- Keeps grinding dust and splashes out of a robot joint, between the housing's rim and its screwed cap.
- Datum: the joint's axis and the rim's face.
- The rim is 116 mm outside and 108 mm inside. Three round screw bosses, 7.4 mm across, stand level with it at a radius of 53 mm, at 30°, 150° and 270°. M3 screws pass there.
- The cap has a lip round its edge, 114.4 mm inside, that lands on the rim and leaves a gap of 0.7 mm. Its underside is flat from a radius of 46 mm outward.
- Opened for service now and then.
- 900 a year.

The cap's lip fixes the fitted height at 0.7 mm, so the free thickness sets the squeeze. Foam sheet of 1 mm is pressed by 30%, enough to follow a painted rim without bowing a thin cap.

The ring is 114 mm outside, 0.2 mm clear of the lip, so it can't be trapped under the metal contact. Inside it is 96 mm. That is wider than the rim alone needs, but it covers the bosses, which reach in to a radius of 49.3 mm, and seals round each screw. On the rim itself 3 mm of foam bears.

Three 3.4 mm holes clear the screws and leave 2.3 mm of foam outside them. The screws go in after the cap, so the holes hold the ring in place only from then on. On a joint that lies on its side, put the screws through cap and ring first: the ring then hangs on them while the cap goes on. A flat ring needs no mould: it is cut from sheet by laser.

CAD program (CadQuery, mm):

```python
"""Large cap gasket."""

import math
import cadquery as cq

CLEAR = {2.5: 2.9, 3: 3.4, 4: 4.5, 5: 5.5, 6: 6.6, 8: 9, 10: 11}
GASKET_FREE, CAP_LIP = 1, 0.8  # the cap's lip lands on the housing with the foam squeezed 30%
POST_ANGLES = (30, 150, 270)  # standoffs and cap screws

d = 116
ring_bore, cap_screw, cap_screw_r = 96, 3, 53


def polar(r, angle):
    return r * math.cos(math.radians(angle)), r * math.sin(math.radians(angle))


result = (
    cq.Workplane("XY")
    .circle((d - 2 * CAP_LIP - 0.4) / 2)
    .circle(ring_bore / 2)
    .pushPoints([polar(cap_screw_r, a) for a in POST_ANGLES])
    .circle(CLEAR[cap_screw] / 2)
    .extrude(GASKET_FREE)
)
```
